The upper link of a small robot arm has side plates that are cranked inward between its joints. This piece fills the hollow outside the far plate and carries a cover. Measure x from the shoulder axis along the link, y upward, and depth outward from the link's middle plane.

- The plate's face lies at 13 mm depth from x = 84 to 180, then slants out at 45° to 33 mm depth at x = 64 and 200. The bends at x = 84 and 180 have an inside radius of 4 mm.
- The plate spans y = −8.5 to 26.5.
- It has three countersunk holes for 3 × 12 mm tapping screws, at x = 97, 132 and 167, y = 9.
- The cover hangs from the underside by two such screws, at x = 115 and 170, at 21 mm depth. Its side wall starts at 33.2 mm depth and meets its floor in an inside radius of 5 mm. Toward the shoulder the wall ends on a slant, from x = 96 at y = −8.5 to x = 122 at y = 18.5.
- No arm loads, only handling. Every gram costs payload.
- 300 a year.

Since the piece carries only a cover, mass matters more than strength. Solid, its 80 cm³ would weigh about 100 g in PLA, so it is printed with 15% infill.

It lies on the printer with the face that meets the plate downward. The ends then lean outward at 45°, which prints without support. They follow the plate's slants with 0.2 mm of play along the link, and their thin outer tips are cut blunt. The outer face ends at 33 mm, flush with the plate's wide ends and just inside the cover.

Pilot holes of 2.4 mm, 11 mm deep, take the tapping screws: three from the plate and two from below for the cover. The long outer edges are rounded to 5 mm for handling, and the lower one also to sit in the cover's corner. Five slanted bars stand 1 mm proud on the outer face, on the shoulder side of the cover.

CAD program (build123d, mm):

```python
"""Upper arm filler far. Drawn at +Z, then mirrored: the finished piece lies at -Z, so its depth is -z."""

from build123d import *

UPPER_LENGTH = 264
TAPPER_PILOT = 2.4
PILOT_DEPTH = 11
PLAY = 0.2  # round printed pieces
SHEET = 3
BEND_RADIUS = 4  # the least that 3 mm 5052-H32 takes
LARGE_LENGTH = 57
REAR_SPACER = 3
UPPER_INNER = (LARGE_LENGTH + REAR_SPACER) / 2
UPPER_OUTER = UPPER_INNER + SHEET
WAIST = 13  # outer face of the plate's cranked middle
UPPER_TOP, UPPER_BOTTOM, UPPER_CRANK = 26.5, -8.5, 64
UPPER_SIDE_SCREWS = [(97, 9), (132, 9), (167, 9)]
UPPER_ROUND = 5
BAR_AT, BAR_PITCH, BAR_COUNT, BAR_LENGTH, BAR_WIDTH, BAR_ANGLE, EMBOSS = (81, 8), 6, 5, 12.5, 3.2, 48, 1
UPPER_COVER_SCREWS = [(115, 21), (170, 21)]


def rounded(corners):
    """A face from corners (x, y) or (x, y, radius)."""
    with BuildSketch() as face:
        Polygon(*[corner[:2] for corner in corners], align=None)
        for x, y, *radius in corners:
            if radius:
                fillet(face.vertices().sort_by_distance((x, y, 0))[0], radius[0])
    return face.sketch


def prism(face, start, end, plane=Plane.XY, mode=Mode.ADD):
    """Extrudes a face between two heights above a plane."""
    extrude(plane.offset(start) * face, amount=end - start, dir=plane.z_dir, mode=mode)


def disc(diameter, start, end, at=((0, 0),), plane=Plane.XY, mode=Mode.ADD):
    with Locations(*[plane.offset((start + end) / 2) * Pos(*point) for point in at]):
        Cylinder(diameter / 2, abs(end - start), mode=mode)


def bore(diameter, start, end, at=((0, 0),), plane=Plane.XY):
    disc(diameter, start, end, at, plane, Mode.SUBTRACT)


UPPER_CRANKS = (UPPER_CRANK, UPPER_LENGTH - UPPER_CRANK)


def side_section(outer, bottom, top, rounds, grow=0):
    """Section (z, y) across a link over its side fillers."""
    z, low, high = outer + grow, bottom - grow, top + grow
    upper, lower = (r + grow for r in rounds)
    return rounded([(-z, low, lower), (z, low, lower), (z, high, upper), (-z, high, upper)])


ACROSS = Plane.ZY  # sketches (z, y), extruded along -x
ALONG = Plane.XZ  # sketches (x, z), extruded along -y


def make_upper_side_near():
    (a, b), step, blunt = UPPER_CRANKS, UPPER_OUTER - WAIST, 1.2
    a, b = a + PLAY, b - PLAY
    with BuildPart() as side:
        prism(rounded([(a + blunt, UPPER_OUTER), (a + blunt, UPPER_OUTER - blunt), (a + step, WAIST, BEND_RADIUS), (b - step, WAIST, BEND_RADIUS),
                       (b - blunt, UPPER_OUTER - blunt), (b - blunt, UPPER_OUTER)]), -UPPER_TOP, -UPPER_BOTTOM, ALONG)
        prism(side_section(UPPER_OUTER, UPPER_BOTTOM, UPPER_TOP, (UPPER_ROUND, UPPER_ROUND)), -UPPER_LENGTH, 0, ACROSS, Mode.INTERSECT)
        with BuildSketch(Plane.XY.offset(UPPER_OUTER)), Locations(*[(BAR_AT[0] + BAR_PITCH * k, BAR_AT[1]) for k in range(BAR_COUNT)]):
            SlotOverall(BAR_LENGTH, BAR_WIDTH, rotation=BAR_ANGLE)
        extrude(amount=EMBOSS)
        bore(TAPPER_PILOT, WAIST, WAIST + PILOT_DEPTH, UPPER_SIDE_SCREWS)
        bore(TAPPER_PILOT, -UPPER_BOTTOM, -UPPER_BOTTOM - PILOT_DEPTH, UPPER_COVER_SCREWS, ALONG)
    return side.part


part = make_upper_side_near()

with BuildPart() as twin:
    add(part.mirror(Plane.XY))

result = twin.part
```
